People on the floor must see which way an overhead switch handle is turned. This marker goes on the handle's nose and has to stand out from the yellow plate. Dimensions run from the handle's pivot, along the nose.

- The nose is 3 mm steel plate. Its two straight edges meet in a point at 53 mm, at 127 degrees, and each runs back 27 mm.
- Two 20 mm padlock holes, centred at 29 mm and 18 mm to each side, must stay open.
- A raised boss fills the first 20 mm.
- The plate can be pierced on its centreline.
- The handle turns through 82 degrees, 10,000 times; the marker must not work loose or turn on the nose.
- Indoor use. One per switch, 3,000 a year.

An arrowhead 29 mm wide covers the tip of the nose, so the marker and the handle point the same way. Behind it a tail 9.6 mm wide runs back to 31 mm. It fits between the padlock holes, which come within 16 mm of each other, and stops short of the boss.

One 3 mm rivet at 41 mm holds it. A single rivet would let it swing, so a lip is folded down over each slanting edge of the nose. The lips stand 0.5 mm off the edges and reach 3 mm down, the full thickness of the plate, so they keep the arrow straight without hanging below.

It is 0.8 mm DC01, laser-cut and bent. Soft thin sheet takes the tight 0.5 mm inside radius that keeps the lips close to the nose. Red paint sets it off from the yellow.

The part in FreeCAD (millimetres):

```python
"""Pointer. Two lips hang over the handle's nose."""

import FreeCAD as App
import Part
from FreeCAD import Vector
from math import atan2, cos, degrees, radians, sin, sqrt

NOSE = 53
NOSE_CORNER = (39, 28)
POINTER_T, POINTER_TAIL, POINTER_WING, POINTER_RIVET = 0.8, (31, 4.8), (44.5, 14.5), 41


def polar(r, angle):
    return Vector(r * cos(radians(angle)), r * sin(radians(angle)), 0)


def way(v):
    return degrees(atan2(v.y, v.x))


def fold(width, t, r, length):
    """Gives a strip for an edge along Y: a bend down with inside radius r and a flat."""
    outer, k = r + t, sqrt(0.5)
    section = Part.Wire([
        Part.makeLine(Vector(0, 0, 0), Vector(0, 0, t)),
        Part.Arc(Vector(0, 0, t), Vector(outer * k, 0, outer * k - r), Vector(outer, 0, -r)).toShape(),
        Part.makeLine(Vector(outer, 0, -r), Vector(outer, 0, -r - length)),
        Part.makeLine(Vector(outer, 0, -r - length), Vector(r, 0, -r - length)),
        Part.makeLine(Vector(r, 0, -r - length), Vector(r, 0, -r)),
        Part.Arc(Vector(r, 0, -r), Vector(r * k, 0, r * k - r), Vector(0, 0, 0)).toShape(),
    ])
    strip = Part.Face(section).extrude(Vector(0, width, 0))
    return strip.translated(Vector(0, -width / 2, 0))


tip = Vector(NOSE, 0, 0)
slant = way(Vector(*NOSE_CORNER, 0) - tip)
wing = tip + polar(POINTER_WING[1] / sin(radians(slant)), slant)
lip_w = (wing - tip).Length - 1
lip = wing - polar(lip_w / 2, slant)

half = [POINTER_TAIL, (POINTER_WING[0], POINTER_TAIL[1]), POINTER_WING, (wing.x, wing.y)]
points = [Vector(x, -y, 0) for x, y in half] + [tip] + [Vector(x, y, 0) for x, y in half[::-1]]
plate = Part.Face(Part.makePolygon(points + points[:1])).extrude(Vector(0, 0, POINTER_T))
plate = plate.cut(Part.makeCylinder(1.55, POINTER_T + 2, Vector(POINTER_RIVET, 0, -1)))

lips = []
for side in (-1, 1):
    strip = fold(lip_w, POINTER_T, 0.5, 2.5)
    strip.Placement = App.Placement(
        Vector(lip.x, side * lip.y, 0), App.Rotation(Vector(0, 0, 1), side * (slant - 90))
    ) * strip.Placement
    lips.append(strip)

result = plate.multiFuse(lips).removeSplitter()
Part.show(result)
```
